Inside each blowing cabinet of an air shower, a wall must part the fan's air from the filtered air and carry the filter. Datums: underside of the base, passage face, cabinet's middle.

The cabinet is 997.6 mm long inside; its back is 223.8 deep. The wall stands on a deck whose top is at 556, and sets the height of the upper deck, whose underside is at 1,630. The fan blows up through the lower deck between depths of 90 and 185.

A 3 mm filter holder with a 570 mm square opening is centred at 1,115. Its back is 155 deep and its foot at 807. It needs support under its foot, and an airtight joint that stays off its front. The filter weighs 3.9 kg.

Nozzles, when tilted, reach 74 mm deep. Fan air must reach the whole filter from behind. The pressure difference is 375 Pa at most. 800 a year.

The fan's mouth and the filter compete for the same depth, so the wall is stepped. Below, its back is 85 mm deep and passes 5 mm in front of the mouth. Above, it steps back to 155, which makes room for the filter and leaves 67.6 mm behind it for rising air. The step is also the ledge, with its top at 807, on which the holder finds its height.

It is one DC01 sheet, laser cut, folded, and powder coated after welding. One sheet across the full 997.6 mm leaves seams only at the edges.

The opening is 580 mm square, 5 mm larger all round than the holder's. The weld lies on that strip, behind the holder, and never touches the gasket's face.

Both 25 mm end flanges turn toward the passage, out of the fan's air. They are 1,074 mm apart outside, so the upper deck simply rests on top.

The lower wall spans 250 mm: 0.000375 x 250² / 8 over 1.2² / 6 is 12 MPa, so 1.2 mm is enough there.

The model, in OpenSCAD:

```openscad
// HEPA seat. Divides the plenum; the holder stands on its ledge, and is welded tight round its opening.

$fn = 96;
eps = 0.01;

BACK = [-90, 0, 0];
DEPTH = 2000;
MODULE = DEPTH / 2;  // length of a side cabinet
THIN = 1;  // lining, decks, ribs and roof
SHEET = 1.2;  // skins, base, tread and filter seats
FAN_DECK_Z = 555;
UPPER_DECK_Z = 1630;
LOW_SEAM_Z = 580;
HIGH_SEAM_Z = 1650;
PANEL_Z = (LOW_SEAM_Z + HIGH_SEAM_Z) / 2;
HEPA = 610;
SEAT_OPENING = 580;  // its weld lies behind the holder, off the gasket's face
SEAT_Y = 155;
LEDGE_Y = 85;
SEAT_FLANGE = 25;
HOLDER_T = 3;

function unit(v) = v / norm(v);
function left(a, b) = let (way = unit(b - a)) [-way.y, way.x];

// A path with its square corners rounded, one radius per corner.
function rounded(path, radii) = [
    path[0],
    for (i = [1 : len(path) - 2])
        let (
            r = radii[i - 1],
            u = unit(path[i - 1] - path[i]),
            v = unit(path[i + 1] - path[i])
        )
        for (a = [0 : 360 / $fn : 90])
            path[i] + r * (u * (1 - sin(a)) + v * (1 - cos(a))),
    path[len(path) - 1]
];

// A folded sheet seen end on, with square bends of inside radius t. The points run along one face with the metal on their left.
module folded(points, t) {
    last = len(points) - 1;
    lefts = [for (i = [0 : last - 1]) left(points[i], points[i + 1])];
    mitres = [
        lefts[0],
        for (i = [1 : last - 1]) lefts[i - 1] + lefts[i],
        lefts[last - 1]
    ];
    other = [for (i = [0 : last]) points[i] + mitres[i] * t];
    turns_left = [for (i = [1 : last - 1]) cross(lefts[i - 1], lefts[i]) > 0];
    near = rounded(points, [for (turn = turns_left) turn ? 2 * t : t]);
    far = rounded(other, [for (turn = turns_left) turn ? t : 2 * t]);
    polygon(concat(near, [for (i = [len(far) - 1 : -1 : 0]) far[i]]));
}

low = FAN_DECK_Z + THIN;
ledge = PANEL_Z - HEPA / 2 - HOLDER_T - SHEET;
rear = SEAT_Y + SHEET;
steps = [
    [LEDGE_Y - SEAT_FLANGE, low],
    [LEDGE_Y, low],
    [LEDGE_Y, ledge],
    [rear, ledge],
    [rear, UPPER_DECK_Z],
    [rear - SEAT_FLANGE, UPPER_DECK_Z]
];

module seat() {
    difference() {
        rotate([90, 0, 90])
            linear_extrude(MODULE - 2 * SHEET, center = true)
                folded(steps, SHEET);
        translate([0, SEAT_Y, PANEL_Z])
            rotate(BACK)
                translate([-SEAT_OPENING / 2, -SEAT_OPENING / 2, -eps])
                    cube([SEAT_OPENING, SEAT_OPENING, SHEET + 2 * eps]);
    }
}

seat();
```
